This part carries the slide of a gripper tool: an air cylinder in the middle and a guide sleeve on either side. Datum: the cylinder's axis.

- Cylinder: M16 nose, passed through from behind and held by a nut in front. It pushes with 121 N.
- Guide sleeves: M25 x 1.5 outside, at y ±82 on the cylinder's level, with a 32 mm head in front and a nut behind.
- Two webs, 8 mm thick, meet the rear face at y ±21, with M4 threads at z -10 and 12.
- A foot plate is screwed on from below with M4 at y ±36 and ±101, reaching 6.5 mm in.
- The housing behind is 218 mm wide and 48 mm high, centred on the axis, with 9 mm clipped upper corners. Stay within it.
- About 3 kg slides up to 200 mm ahead of the plate.
- Low mass. 500 pieces yearly.

The plate has to hold three parallel bores square to one face, so it is milled from a 10 mm block of 6061 with all bores cut in one job. Its outline is the housing's own, 218 by 48 mm.

The sleeves pass through 25.2 mm holes, which clear their threads and let the rods be aligned before the nuts are tightened. Each hole keeps 11.4 mm of metal above and below. The cylinder's nose has a 16.5 mm hole for the same reason.

The webs' screws enter from the front. Their heads lie in counterbores 5 mm deep, with 5 mm of metal left underneath. Threads for the foot plate are tapped into the lower edge in a jig.

Between the webs and the sleeves, two recesses of 36 by 29 mm are milled 7.5 mm deep from behind. They leave a 2.5 mm skin and a 14 mm rib along the bottom, which takes the foot plate's inner threads. The plate is tumbled and painted.

The model, in FreeCAD:

```python
"""Front plate. x points forward and z up; the cylinder's axis lies at y = 0, z = 42, and the plate's rear face at x = 259."""

import FreeCAD as App
import Part
from FreeCAD import Vector

LEAD_IN = 0.5
PITCH = {2: 0.4, 2.5: 0.45, 3: 0.5, 4: 0.7, 5: 0.8, 6: 1, 8: 1.25}
CLEARANCE = {2: 2.4, 2.5: 2.9, 3: 3.4, 4: 4.5, 5: 5.5, 6: 6.6, 8: 9}
COUNTERBORE = {2: 4.4, 2.5: 5.2, 3: 6.5, 4: 7.8, 5: 9.5, 6: 11, 8: 14}

TOOL_CLIP = 9
HOUSING_X = (37, 259)
HOUSING_HALF = 109
HOUSING_Z = (18, 66)
FRONT_END = 269
GUIDE_Z = 42
GUIDES = [(y, GUIDE_Z) for y in (-82, 82)]
SLEEVE_D = 25
WEB_Y = 21
WEB_SPOTS = [(y, z) for y in (-WEB_Y, WEB_Y) for z in (32, 54)]
WEB_FRONT_SCREW_D = 4
WEB_FRONT_SEAT = FRONT_END - 5
FOOT_PLATE_SCREW_D = 4
FOOT_PLATE_SCREW_LENGTH = 10
FOOT_PLATE_SPOTS = [(264, y) for y in (-101, -36, 36, 101)]
FOOT_PLATE_SEAT = HOUSING_Z[0] - 3.5
X = Vector(1, 0, 0)


def clipped(x, half, low, high):
    """A section across the tool with its two upper corners clipped."""
    corners = [
        (half, low),
        (half, high - TOOL_CLIP),
        (half - TOOL_CLIP, high),
        (-half + TOOL_CLIP, high),
        (-half, high - TOOL_CLIP),
        (-half, low),
    ]
    points = [Vector(x, y, z) for y, z in corners]
    return Part.Face(Part.makePolygon(points + points[:1]))


def recess(y, z, width, height, depth, r):
    """A pocket into the rear face, with rounded corners."""
    box = Part.makeBox(depth, width, height, Vector(back, y, z))
    corners = [e for e in box.Edges if e.BoundBox.XLength > depth / 2]
    return box.makeFillet(r, corners)


back = HOUSING_X[1]
thickness = FRONT_END - back
plate = clipped(back, HOUSING_HALF, *HOUSING_Z).extrude(X * thickness)

# bored seats, with their lead-in
r = (SLEEVE_D + 0.2) / 2  # clears the M25 x 1.5
for y, z in GUIDES:
    plate = plate.cut(Part.makeCylinder(r, thickness - LEAD_IN, Vector(back, y, z), X))
    plate = plate.cut(Part.makeCone(r, r + LEAD_IN, LEAD_IN, Vector(FRONT_END - LEAD_IN, y, z), X))

plate = plate.cut(Part.makeCylinder(16.5 / 2, thickness, Vector(back, 0, GUIDE_Z), X))  # for the ISO 6432 nose

for y in (-66, 30):
    plate = plate.cut(recess(y, 32, 36, 29, thickness - 2.5, 7))

# clearance holes, counterbored for the heads
for y, z in WEB_SPOTS:
    plate = plate.cut(Part.makeCylinder(CLEARANCE[WEB_FRONT_SCREW_D] / 2, WEB_FRONT_SEAT - back, Vector(back, y, z), X))
    plate = plate.cut(Part.makeCylinder(COUNTERBORE[WEB_FRONT_SCREW_D] / 2, FRONT_END - WEB_FRONT_SEAT, Vector(WEB_FRONT_SEAT, y, z), X))

# blind threads, with the drill's run-out
pitch = PITCH[FOOT_PLATE_SCREW_D]
run_out = 1.6 * pitch
thread_end = FOOT_PLATE_SEAT + FOOT_PLATE_SCREW_LENGTH + run_out
for x, y in FOOT_PLATE_SPOTS:
    plate = plate.cut(Part.makeCylinder(FOOT_PLATE_SCREW_D / 2, thread_end - HOUSING_Z[0], Vector(x, y, HOUSING_Z[0])))
    plate = plate.cut(Part.makeCylinder((FOOT_PLATE_SCREW_D - pitch) / 2, run_out, Vector(x, y, thread_end)))

result = plate
Part.show(result)
```
